Ward staff change a robot's air filters by pulling a drawer out of its flank, without tools. Design the frame that joins the filters to the outer panel.

Datum: the robot's axis, x outward, y across, z = 0 on the duct's floor, in mm.

- Filters: four, foam-edged, 122 wide and 64 high, standing from x 140 to 188. Their foam seals on the duct's floor below and on a unit above, whose underside is at z 63 and reaches from x 140 to 172.
- Air comes down from above, inward of the filters, and leaves outward through them and the panel.
- Duct: 124 wide inside.
- On its back wall, two 10 mm magnets at y ±35, z 30.5, with their faces at x 104, hold the drawer shut. A switch plunger at y 50 must be pressed level with them.
- Panel: plastic, inside radius 217, reaching 76 to either side, z −2 to 63; to be bonded on.
- Peroxide vapour. 600 a year.

Magnets are to hold the drawer, and peroxide reaches it, so the sheet must be both magnetic and stainless. Grade 430 is both, which saves separate steel plates.

The frame is one strip, 1 mm thick and 61 mm high, with four folds: a back, two sides and two tabs. It has neither floor nor lid. The foam can then seal directly on the duct's floor and on the unit above, and air can drop into the 35 mm of space behind the filters. Sides 61 mm high stay 2 mm below that unit.

The strip is 123 mm wide outside, which leaves 0.5 mm a side in the duct. Inside it is 121 mm, so it squeezes the 122 mm filters and holds them while the drawer is out. The flat back rests on the magnets at x 104 and presses the switch.

The tabs lean back to lie along the panel's curve and end 72.5 mm from the middle, behind the panel. Tumbling breaks the edges that hands touch.

Left open, the 0.5 mm beside each side lets air past the filters, from the space behind them to the front: 2 × 0.5 × 61 = 61 mm² that their own foam doesn't shut. So each side carries an upright strip of soft foam tape with a slip film on its outer face, 1 mm thick, 5 mm wide and 63 mm high, from the floor up, at x 150 to 155. The duct squeezes it to half. Its top 2 mm stand free above the side and keep their liner, so that they don't stick to the filters.

The grip of the sides alone doesn't keep the filters in place as the drawer is pushed in. Their foam is squeezed by 1 mm in width and in height alike, but the floor and the unit above rub on 2 × 122 × 32 = 7,808 mm² of it, and the sides grip only 2 × 61 × 48 = 5,856 mm². Without stops, the filters slide back towards the panel. So each side has two tongues at half its height, 10 mm high and bent 5 mm inward, one at either end of the filters, both cut from the metal beyond them. Their bends begin at x 140 and x 188, where the filters end, so the tongues stand 1 mm clear and the filters drop in between them from above.

The model, in CadQuery:

```python
"""Filter drawer. A strip bent round the filters, with two tabs that lie on the panel and four tongues that keep the filters in place."""

import math
import cadquery as cq

WALL = 3
BOND = 0.1
BODY_R = 220
DUCT_X0 = 100
DUCT_T = 1
DRAWER_W = 123  # foam tape on the sides' outer faces, which isn't drawn, shuts the gap to the duct
DRAWER_H = 61
DRAWER_TAB = 12
MAGNET_T = 3
FILTER_X = (140, 188)
TONGUE = (5, 10)  # reach and height
TONGUE_WINDOW = (7, 12)  # length and height of the opening that each tongue leaves, with its slits
DRAWER_BACK = DUCT_X0 + 2 * DUCT_T + MAGNET_T


def upright(x, y):
    """Selects the strip's upright edge at (x, y)."""
    return cq.selectors.NearestToPointSelector((x, y, DRAWER_H / 2))


y, inside = DRAWER_W / 2 - DUCT_T, BODY_R - WALL - BOND
root, tip = (math.sqrt(inside ** 2 - v ** 2) for v in (y, y + DRAWER_TAB))
bend = math.atan2(DRAWER_TAB, tip - root)  # from the side to the tab
heel = root - DUCT_T * math.tan(bend / 2)  # where the outer faces of side and tab meet

# one half of the strip, from the middle of the back to the tab
drawer = (
    cq.Workplane("XY")
    .polyline([
        (DRAWER_BACK - DUCT_T, 0),
        (DRAWER_BACK, 0),
        (DRAWER_BACK, y),
        (root, y),
        (tip, y + DRAWER_TAB),
        (tip - DUCT_T * math.sin(bend), y + DRAWER_TAB + DUCT_T * math.cos(bend)),
        (heel, y + DUCT_T),
        (DRAWER_BACK - DUCT_T, y + DUCT_T),
    ])
    .close()
    .extrude(DRAWER_H)
    .edges(upright(DRAWER_BACK, y)).fillet(DUCT_T)
    .edges(upright(DRAWER_BACK - DUCT_T, y + DUCT_T)).fillet(2 * DUCT_T)
    .edges(upright(heel, y + DUCT_T)).fillet(DUCT_T)
    .edges(upright(root, y)).fillet(2 * DUCT_T)
)

windows = (
    cq.Workplane("XZ")
    .pushPoints([
        (FILTER_X[0] - TONGUE_WINDOW[0] / 2, DRAWER_H / 2),
        (FILTER_X[1] + TONGUE_WINDOW[0] / 2, DRAWER_H / 2),
    ])
    .rect(*TONGUE_WINDOW)
    .extrude(-(DRAWER_W / 2 + 1))
)

# both tongues of a side, with the metal between them
ends = (FILTER_X[0] - DUCT_T, FILTER_X[1] + DUCT_T)  # the tongues' bends begin where the filters end
length = ends[1] - ends[0]
base = cq.Workplane("XY", origin=(sum(ends) / 2, y - TONGUE[0], (DRAWER_H - TONGUE[1]) / 2))
between = (
    base.box(length, TONGUE[0], TONGUE[1], centered=(True, False, False))
    .edges("|Z and >Y").fillet(DUCT_T)
)
tongues = (
    base.box(length + 2 * DUCT_T, TONGUE[0] + DUCT_T, TONGUE[1], centered=(True, False, False))
    .edges("|Z and >Y").fillet(2 * DUCT_T)
    .cut(between)
)

result = drawer.cut(windows).union(tongues).mirror("XZ", union=True).clean()
```
